On a mask aligner, the wafer is shifted in x and y by two hand drives. Each has a coarse knob and, through an 8:1 reducer on the same axis, a fine one. This note is about the fine knob. One turn of it moves the wafer by 0.125 mm, and the operator has to place marks within 2 µm by feel while looking through a microscope.

Distances count outward from the coarse knob's front face. That knob is Ø54. The reducer's input shaft, Ø4 and plain, stands 11 mm out of the face, and it turns eight times as fast as the coarse knob, so the two must not touch. Fingers on the fine knob shouldn't drag on the coarse one either.

The coarse drive needs about 0.05 N m, which leaves 0.006 N m here. The knob must come off for service. Gloved hands, clean room, alcohol wipes. Two per machine, 60 a year.

How far the fingers move for 2 µm sets the rim. 0.125 mm a turn is 0.35 µm per degree, so 2 µm takes 5.8°. On a Ø22 rim that is 1.1 mm of finger movement, which can be felt. The force is small: 6 N mm over an 11 mm radius is about 0.6 N.

The rim is 7 mm wide and begins 10 mm in front of the coarse knob, so fingertips reach it without brushing the other. A Ø13 neck bridges that distance and starts 1 mm clear of the coarse knob's face.

The neck also holds the M3 set screw, 5 mm out from the coarse knob, where a key gets in from the side. Its wall of 4.5 mm hides a 4 mm screw completely, so nothing catches a glove. The Ø4 bore is blind and leaves the front closed and easy to wipe. It is 10 mm deep, 1 mm less than the shaft stands out, so a knob pushed home after service stops on the shaft's end and keeps the 1 mm gap. A bore of 11 mm would let the neck touch the coarse drive.

It is turned from 6061 bar and black anodised. The rim stays smooth: finger and thumb share the 0.6 N, so at a friction of 0.3 a pinch of 1 N turns it, and a knurl would hold dirt and wear gloves.

The model, in build123d:

```python
"""Fine knob. z = 26 is the coarse knob's front face, and z points outward."""

from build123d import *

FINE_D = 22
FINE_SET = 31
ADD, CUT = Mode.ADD, Mode.SUBTRACT
ORIGIN = [Location()]
TURNS = {"+X": (0, 90, 0), "-X": (0, -90, 0), "+Y": (-90, 0, 0), "-Y": (90, 0, 0), "+Z": (0, 0, 0), "-Z": (180, 0, 0)}
FROM_BASE = (Align.CENTER, Align.CENTER, Align.MIN)


def on(side, level, spots=((0, 0),)):
    """Places on a face that looks to that side, their z pointing out; a spot gives the other two coordinates."""
    k = "XYZ".index(side[1])
    return [Location((*spot[:k], level, *spot[k:]), TURNS[side]) for spot in spots]


def boss(places, d, z0, z1, mode=ADD):
    with Locations(*[place * Pos(0, 0, z0) for place in places]):
        Cylinder(d / 2, z1 - z0, align=FROM_BASE, mode=mode)


def bore(d, z0, z1):
    boss(ORIGIN, d, z0, z1, CUT)


def drill(places, d, depth):
    boss(places, d, -depth, 0, CUT)


def spun(profile, mode=ADD):
    """Revolves an outline of (radius, z) about z."""
    with BuildSketch(Plane.XZ, mode=Mode.PRIVATE) as outline:
        Polygon(*profile, align=None)
    revolve(outline.sketch, Axis.Z, mode=mode)


def turned(start, *steps, edge=0.3):
    """A stepped shaft along z: each step is a diameter and the z where it ends. Outer corners are chamfered."""
    radii, profile, z = [0, *[d / 2 for d, _ in steps], 0], [(0, start)], start
    for before, radius, after, (_, end) in zip(radii, radii[1:], radii[2:], steps):
        profile += [(radius - edge, z), (radius, z + edge)] if radius - before > 1.5 * edge > 0 else [(radius, z)]
        profile += [(radius, end - edge), (radius - edge, end)] if radius - after > 1.5 * edge > 0 else [(radius, end)]
        z = end
    spun([*profile, (0, z)])


with BuildPart() as part:
    turned(27, (13, 36), (FINE_D, 43), edge=0.8)
    bore(4, 27, 37)  # its floor stops on the shaft's end, which keeps the gap to the coarse knob
    drill(on("+Y", 7, [(0, FINE_SET)]), 3, 7)

result = part.part
```
